- The bearing of a crank that lifts a mower's cutting deck.
- Datum: the crank's inner face; distances run outboard. Crank and welded hub together are 20 mm thick and bored to 35 mm.
- Inside runs a fixed steel sleeve of 29.85 mm. Its head is a stop face at -4.2 mm, 38 mm across; the fixed boss that it is bolted to is another at 24.2 mm, 36 mm across. The crank must be held between them with about 0.4 mm of play.
- Motion: 48 degrees, slowly, a few times an hour.
- Worst load: a pull of 4.0 kN on a bump, 64 mm outboard of the datum, so it also tilts the crank.
- Dust, wet grass, seldom any grease.
- 1,200 a year.

The pull acts far beside the bearing, so tilting decides, not the plain load. Length helps by its square. I use all the room between the stop faces: 28 mm, from -4 to 24 mm, with 0.2 mm of play at each end.

Its middle is at 10 mm, so the pull tilts it with 4.0 x 54 = 216 N m. The edge pressure is 6 x 216,000 / (30 x 28²) + 4,000 / (30 x 28) = 60 MPa. Phosphor bronze takes about 80 at this slow swing, and forgives poor greasing. A bush only as long as the 20 mm seat would see about 115.

The body is 35.06 mm and is pressed into the 35 mm seat. A 40 mm flange, 4 mm thick, stops it against the hub and rubs on the outer stop face. At the other end the plain body stands out by 4 mm.

It is turned and bored in one chucking, so that bore and outside share an axis.

CAD program (FreeCAD, mm):

```python
"""Hub bush. z runs outboard from its plain end, which lies 4 mm inboard of the crank's inner face."""

import FreeCAD as App
import Part
from FreeCAD import Vector

CRANK_T = 10
BUSH_L = 18
BUSH_PRESS = 0.06
BUSH_FLANGE = (BUSH_L - CRANK_T) / 2
PIVOT_HUB_L = 10
PIVOT_SEAT = 35
PIVOT_BORE = 30


def turned(corners):
    """Half section about z from (diameter, z); a third number chamfers that corner."""
    points, out = [Vector(c[0] / 2, 0, c[1]) for c in corners], []
    for k, p in enumerate(points):
        if len(corners[k]) == 2:
            out.append(p)
            continue
        for j in (k - 1, (k + 1) % len(points)):
            out.append(p + (points[j] - p).normalize() * corners[k][2])
    return Part.Face(Part.makePolygon(out + [out[0]]))


bore = PIVOT_BORE
seat = PIVOT_SEAT
length = BUSH_L + PIVOT_HUB_L

d, flange, z = seat + BUSH_PRESS, seat + 5, length - BUSH_FLANGE
section = turned([(bore, 0, 0.4), (d, 0, 0.5), (d, z), (flange, z, 0.3), (flange, length, 0.5), (bore, length, 0.4)])
bush = section.revolve(Vector(0, 0, 0), Vector(0, 0, 1), 360)

result = bush
Part.show(result)
```
